This is the fixed body of a 50:1 strain wave gear, and its internal gear. Heights are in mm from the rear end of the input.

- Arm: seats at 21 on a 158 register. Twelve M8 screws on a 174 circle, from either side.
- Motor adapter: seats at 5 on a 135 register, with a 146 x 2 O-ring. Grease must get back to it inside that O-ring.
- Output bearing: seats at 59.5, bored 136 H5 and recessed 5 deep. Sixteen M5 screws on a 147 circle reach 11.5 into the housing. Its barrel is 157 across.
- Flexible cup: 100 involute teeth from 1 to 23, module 1.25, 20 degrees, shift 1.1, thinned 0.6, tips 128.2. The teeth are thickest at height 21, and each flank falls away from there by 0.55 degrees both ways. It enters round from the front, then is bent 1.27 out and in at height 11.45. Its wall behind is 123.9 across.

Peak torque is 715 N m, tilting moment 759 N m. The mesh must have no play. We need 2,000 a year, at low cost.

One piece serves as body and gear, which saves a ring, a ground fit and a torque joint. Ductile iron is sand cast, turned all over and drilled, and the 102 teeth are broached. The bore ahead of them is 133 mm against 131.2 at the roots, so the broach passes straight through.

The tips stand at 128.3 mm, which lets the round cup in with 0.05 mm a side. The gaps copy the cup's tooth as it stands 1.27 mm out, without play, and ease by up to 0.11 mm toward the tips where contact begins. At 715 N m the teeth share 715 / 0.0635 = 11.3 kN.

The 135 mm register leaves 1.9 mm of iron behind the roots, the thinnest place round the teeth.

The flange is 190 mm across and 16 thick, with twelve 9 mm holes and twelve M8 threads in turn. A 144 mm chamber ahead of the teeth holds grease, and six 3 mm holes lead it back inside the O-ring. A 136 mm js6 pilot centres the bearing.

The part in CadQuery (millimetres):

```python
"""Housing."""

import math
import cadquery as cq

EDGE = 0.5  # chamfer on outside edges and lead-ins
SEAM = 0.3  # chamfer at seams and small edges
PITCH = {4: 0.7, 5: 0.8, 6: 1, 8: 1.25, 14: 2}  # ISO 261 coarse threads
MOUTH = 0.2  # countersink of a hole, a side
OVERCUT = 0.1  # a flank is drawn on so far past the face that trims it
CUP_TEETH = 100
RING_TEETH = CUP_TEETH + 2
MESH_D = 127  # the circle on which the cup's teeth work
MODULE = 1.25  # a stock hob, shifted out to that circle, for module 1.27
PRESSURE_ANGLE = 20
SHIFT = 1.1  # in modules
THINNING = 0.6  # taken off the cup's tooth thickness, in favour of the ring's iron teeth
WAVE = MESH_D / CUP_TEETH  # over the balls, the rim stands so far out on the long axis, and so far in on the short one
TOOTH_TAPER, CROWN_Z = 0.55, 21  # the cup's teeth thin both ways from that height, just past the bearing, and so follow the wall, which cones from the diaphragm
CUP_TIP_D = 128.2  # the tips engage 1.2 on the long axis, and the cup goes into the ring while it is round
RING_TIP_D, RING_ROOT_D = 128.3, 131.2  # the rear spigot leaves 1.3 tooth heights of iron behind the roots
RING_RELIEF = 0.11  # eases the ring's flanks toward their tips, where the teeth come into mesh
ROOT_ROUND = 0.3
TEETH_Z = (1, 23)
FLANGE_D, FLANGE_Z = 190, (5, 21)
FRONT_SPIGOT_D, FRONT_SPIGOT_Z = 158, 27  # h7
REAR_SPIGOT_D = 135  # h7, centres the motor adapter
BODY_D = 157
JOINT_Z = 59.5
HOUSING_BORE_D = 133
CHAMBER_D, CHAMBER_Z = 144, (30, 42)  # grease chamber ahead of the teeth, and its cone
PILOT_D, PILOT_H = 136, 4.5  # js6 in H5, centres the rear outer ring
MOUNT_CIRCLE, MOUNT_COUNT, MOUNT_START = 174, 12, 22.5
MOUNT_HOLE, MOUNT_THREAD = 9, 8
MOUNT_THREAD_START = MOUNT_START - 180 / MOUNT_COUNT
RETURN_CIRCLE, RETURN_COUNT, RETURN_HOLE = 140, 6, 3  # grease return holes
MOTOR_GROOVE = (146, 151.4, 1.5)  # inside, outside, depth, for the adapter's O-ring 146 x 2
SCREW_CIRCLE = 147
SCREW_M = 5
LONG_COUNT = 16
SCREW_TAP_DEPTH, SCREW_DRILL_DEPTH = 13.5, 16  # in the housing
WAVE_BEARING_Z = (2.4, 20.5)

HOUSING_OUTSIDE = [
    (REAR_SPIGOT_D / 2, TEETH_Z[0], SEAM), (REAR_SPIGOT_D / 2, FLANGE_Z[0]), (FLANGE_D / 2, FLANGE_Z[0], EDGE),
    (FLANGE_D / 2, FLANGE_Z[1], EDGE), (FRONT_SPIGOT_D / 2, FLANGE_Z[1]), (FRONT_SPIGOT_D / 2, FRONT_SPIGOT_Z),
    (BODY_D / 2, FRONT_SPIGOT_Z + EDGE), (BODY_D / 2, JOINT_Z, SEAM), (PILOT_D / 2, JOINT_Z), (PILOT_D / 2, JOINT_Z + PILOT_H, SEAM)]
HOUSING_INSIDE = [
    (HOUSING_BORE_D / 2, JOINT_Z + PILOT_H, SEAM), (HOUSING_BORE_D / 2, CHAMBER_Z[1]), (CHAMBER_D / 2, CHAMBER_Z[0]),
    (CHAMBER_D / 2, TEETH_Z[1]), (RING_TIP_D / 2, TEETH_Z[1], EDGE), (RING_TIP_D / 2, TEETH_Z[0], EDGE)]
BALL_Z = sum(WAVE_BEARING_Z) / 2


def polar(radius, angle):
    return radius * math.cos(math.radians(angle)), radius * math.sin(math.radians(angle))


def broken(corners):
    """The corners of a closed outline, with its chamfers cut."""
    points = []
    for before, (r, z, *size), after in zip(corners[-1:] + corners[:-1], corners, corners[1:] + corners[:1]):
        if size:
            for other in (before, after):
                part = size[0] / math.dist((r, z), other[:2])
                points.append((r + (other[0] - r) * part, z + (other[1] - z) * part))
        else:
            points.append((r, z))
    return points


def turned(points):
    """A half section, revolved about Z."""
    return cq.Workplane("XZ").polyline(points).close().revolve(360, (0, 0, 0), (0, 1, 0))


def bore(d, mouth_z, end_z, point=None):
    """A countersunk hole, through unless it has a point: the diameter and depth of its tap drill."""
    way = math.copysign(1, end_z - mouth_z)
    corners = [(0, mouth_z), (d / 2 + MOUTH, mouth_z), (d / 2, mouth_z + way * MOUTH)]
    if point:
        floor = mouth_z + way * point[1]
        cone = point[0] / 2 / math.tan(math.radians(59))
        corners += [(d / 2, end_z), (point[0] / 2, end_z), (point[0] / 2, floor), (0, floor + way * cone)]
    else:
        corners += [(d / 2, end_z - way * MOUTH), (d / 2 + MOUTH, end_z), (0, end_z)]
    return turned(corners)


def around(tool, circle, count, start=0):
    """An even ring of cutters."""
    shape = tool.val()
    return cq.Workplane("XY").polarArray(circle / 2, start, 360, count).eachpoint(lambda loc: shape.moved(loc))


def flank(r, z):
    """The point at radius r and height z on the involute flank of a cup tooth that lies along X."""
    angle = math.radians(PRESSURE_ANGLE)
    pitch_r = MODULE * CUP_TEETH / 2
    thickness = MODULE * (math.pi / 2 + 2 * SHIFT * math.tan(angle)) - THINNING - 2 * abs(z - CROWN_Z) * math.tan(math.radians(TOOTH_TAPER))
    here = math.acos(pitch_r * math.cos(angle) / r)
    return polar(r, math.degrees(thickness / (2 * pitch_r) + math.tan(angle) - angle - math.tan(here) + here))


def ring_flank(r):
    """The ring's gaps take a cup tooth, without play, as it stands over the balls on the long axis."""
    x, y = flank(r - WAVE, BALL_Z)
    deepest = CUP_TIP_D / 2 + WAVE
    return x + WAVE, y + RING_RELIEF * ((deepest - r) / (deepest - RING_TIP_D / 2)) ** 2


def ring_gap():
    """The outline of a gap along X, with its root rounded."""
    low, high, foot = RING_TIP_D / 2 - OVERCUT, RING_ROOT_D / 2, RING_TIP_D / 2 - EDGE
    left = [ring_flank(r) for r in (low, (low + high) / 2, high)]
    right = [(x, -y) for x, y in left]
    return (
        cq.Sketch()
        .segment((foot, right[0][1]), right[0])
        .arc(right[0], right[1], right[2])
        .segment(right[2], left[2])
        .arc(left[2], left[1], left[0])
        .segment(left[0], (foot, left[0][1]))
        .close()
        .assemble()
        .vertices(">X")
        .fillet(ROOT_ROUND)
    )


# the turned body, with a fillet where the front spigot meets the flange
corner = FRONT_SPIGOT_D / 2 + 1
housing = (
    turned(broken(HOUSING_OUTSIDE + HOUSING_INSIDE))
    .edges(cq.selectors.BoxSelector(
        (-corner, -corner, FLANGE_Z[1] - EDGE), (corner, corner, FLANGE_Z[1] + EDGE), boundingbox=True))
    .fillet(EDGE)
)

groove = (
    cq.Workplane("XY", origin=(0, 0, FLANGE_Z[0]))
    .circle(MOTOR_GROOVE[1] / 2)
    .circle(MOTOR_GROOVE[0] / 2)
    .extrude(MOTOR_GROOVE[2])
)
housing = housing.cut(groove)

mount_hole = bore(MOUNT_HOLE, FLANGE_Z[1], FLANGE_Z[0])
mount_thread = bore(MOUNT_THREAD, FLANGE_Z[1], FLANGE_Z[0])
tapped = bore(SCREW_M, JOINT_Z, JOINT_Z - SCREW_TAP_DEPTH, (SCREW_M - PITCH[SCREW_M], SCREW_DRILL_DEPTH))
housing = (
    housing
    .cut(around(mount_hole, MOUNT_CIRCLE, MOUNT_COUNT, MOUNT_START))
    .cut(around(mount_thread, MOUNT_CIRCLE, MOUNT_COUNT, MOUNT_THREAD_START))
    .cut(around(tapped, SCREW_CIRCLE, LONG_COUNT))
)

return_holes = (
    cq.Workplane("XY", origin=(0, 0, FLANGE_Z[0]))
    .polarArray(RETURN_CIRCLE / 2, 0, 360, RETURN_COUNT)
    .circle(RETURN_HOLE / 2)
    .extrude(TEETH_Z[1] - FLANGE_Z[0])
)
housing = housing.cut(return_holes)

gap = cq.Workplane("XY", origin=(0, 0, TEETH_Z[0])).placeSketch(ring_gap()).extrude(TEETH_Z[1] - TEETH_Z[0])
housing = housing.cut(around(gap, 0, RING_TEETH))  # the circular spline

result = housing
```
